One end of a camera carriage's electrics needs a removable cover that also carries the operator's fittings, 80 a year, in a dry studio. Measured from the carriage's centre, it stands on a flat deck between a bulkhead face at x 348 and the deck's end at x 495, within ±150 across and below track bars 238 above the deck, over leads that rise to 145. It holds seven fittings for 22 mm panel holes: mains, network, sync and stop sockets in a row 50.5 above the deck, mains on the centre line, to meet a cable clamp; an obstacle sensor that looks along the track; and a stop button and main switch; a wheel encoder's lead enters from the +y side at x 438, 88 up, and the cover must be earthed.

At 80 a year a bent sheet beats any moulded cover, and metal can be earthed. I use 1.5 mm 5052, which bends to an inside radius of 2 without cracking, laser-cut flat and powder-coated.

The section is a hat 262 wide and 158 high, with flanges 18 wide that stay on the deck. One end wall folds down from the top and ends in a foot at x 494.5. The other end stays open, 1 mm from the bulkhead. The two corners are left open by just under 5 mm, which saves welding.

The sockets sit 36 apart, so that panel nuts 30 across their corners leave 6 between them. The sensor is on the centre line at 134, above the plugs. The stop button and main switch are 85 to either side at 115.

Five 5.5 holes take the deck screws. A 12 mm hole in the side takes the encoder lead's grommet, and a 4.5 hole an earth stud. Powder insulates, so the inner face is masked 12 across round the stud's hole, and the earth terminal and its washer clamp on bare metal.

The part in FreeCAD (millimetres):

```python
"""Connector hood."""

import math

import FreeCAD as App
import Part
from FreeCAD import Vector

CLEAR = {3: 3.4, 4: 4.5, 5: 5.5, 6: 6.6, 8: 9, 10: 11}
TRACK_H = 80
Z_BEAM = 2210
Z_CHASSIS, CHASSIS_T = 2250, 12
Z_DECK = Z_CHASSIS + CHASSIS_T
BOGIE_X, WHEEL_X = 338, 100
WHEEL_D = 120
Z_WHEEL = Z_BEAM + TRACK_H + WHEEL_D / 2
BULKHEAD_T = 20
CLAMP_H = 36
PAD_T = 5
PAD_PLAY = 0.5
POST_SHIM = 1  # the posts under the cable clamp are shorter by this
POST_H = Z_CHASSIS - Z_BEAM + PAD_T + PAD_PLAY - POST_SHIM
HOOD_W, HOOD_H, HOOD_T, HOOD_R, HOOD_FLANGE, HOOD_FOOT = 262, 158, 1.5, 2, 18, 14.5
END_HOOD_X = (BOGIE_X + BULKHEAD_T / 2 + 1, 480)
HOOD_SIDES_END = END_HOOD_X[1] - HOOD_R - HOOD_T - 2
PANEL_D = 22
GROMMET_D = 12
OBSTACLE_Z = 134
PLUGS_Z = POST_H + CLAMP_H / 2 - CHASSIS_T  # in line with the bundle's clamp
HOOD_RELIEF = 0.5
EARTHS_AT, EARTH_Z = [(400, 50), (40, 90)], 50  # earth studs on the chassis, and beside them on the connector hood and the middle hood
UP = Vector(0, 0, 1)
RIGHT = Vector(1, 0, 0)
FAR = Vector(0, 1, 0)

HOOD_Y = HOOD_W / 2 + 12
END_HOOD_HOLES = [(375, -HOOD_Y), (455, -HOOD_Y), (375, HOOD_Y), (END_HOOD_X[1] + 8.5, -85), (END_HOOD_X[1] + 8.5, 85)]
PANEL = {"Obstacle sensor": (0, OBSTACLE_Z), "Stop button": (-85, 115), "Main switch": (85, 115),
         "Mains socket": (0, PLUGS_Z), "Network socket": (36, PLUGS_Z), "Sync socket": (-36, PLUGS_Z), "Stop socket": (-72, PLUGS_Z)}
CONNECTOR_EARTH = Vector(EARTHS_AT[0][0], HOOD_W / 2, EARTH_Z)


def drilled(points, way, d, depth):
    """Cylinders that go from the points into the part, against way."""
    return [Part.makeCylinder(d / 2, depth, p - way * depth, way) for p in points]


def outline(corners):
    """A face with square corners, each given as a point and its radius."""
    edges = []
    for i, (p, radius) in enumerate(corners):
        following, next_radius = corners[(i + 1) % len(corners)]
        back = (corners[i - 1][0] - p).normalize()
        ahead = (following - p).normalize()
        leave = p + ahead * radius
        if radius:
            middle = p + (back + ahead) * (radius * (1 - math.sqrt(0.5)))
            edges.append(Part.Arc(p + back * radius, middle, leave).toShape())
        edges.append(Part.LineSegment(leave, following - ahead * next_radius).toShape())
    return Part.Face(Part.Wire(edges))


def both(half):
    """The corners of an outline that is symmetric about y = 0."""
    return [*half, *((-y, z, radius) for y, z, radius in half[::-1])]


def hood_section(x):
    """Hat section of the hoods, at x along the carriage."""
    side, tip, t = HOOD_W / 2, HOOD_W / 2 + HOOD_FLANGE, HOOD_T
    half = [(side, HOOD_H, HOOD_R + t), (side, t, HOOD_R), (tip, t, 0), (tip, 0, 0),
            (side - t, 0, HOOD_R + t), (side - t, HOOD_H - t, HOOD_R)]
    return outline([(Vector(x, y, z), radius) for y, z, radius in both(half)])


start, end = END_HOOD_X
bend, t = HOOD_R + HOOD_T, HOOD_T
sides = hood_section(start).extrude(Vector(HOOD_SIDES_END - start, 0, 0))

wall_y = HOOD_W / 2 - bend - HOOD_RELIEF
wall = outline([(Vector(x, -wall_y, z), radius) for x, z, radius in (
    (end - 10, HOOD_H, 0), (end, HOOD_H, bend), (end, t, HOOD_R), (end + HOOD_FOOT, t, 0),
    (end + HOOD_FOOT, 0, 0), (end - t, 0, bend), (end - t, HOOD_H - t, HOOD_R), (end - 10, HOOD_H - t, 0))])
hood = sides.fuse(wall.extrude(Vector(0, 2 * wall_y, 0))).removeSplitter()

holes = [
    *drilled([Vector(end, y, z) for y, z in PANEL.values()], RIGHT, PANEL_D + 0.3, t),
    *drilled([Vector(x, y, t) for x, y in END_HOOD_HOLES], UP, CLEAR[5], t),
    *drilled([CONNECTOR_EARTH], FAR, CLEAR[4], t),
    *drilled([Vector(BOGIE_X + WHEEL_X, HOOD_W / 2, Z_WHEEL - Z_DECK)], FAR, GROMMET_D, t),
]

result = hood.cut(holes).removeSplitter()
Part.show(result)
```
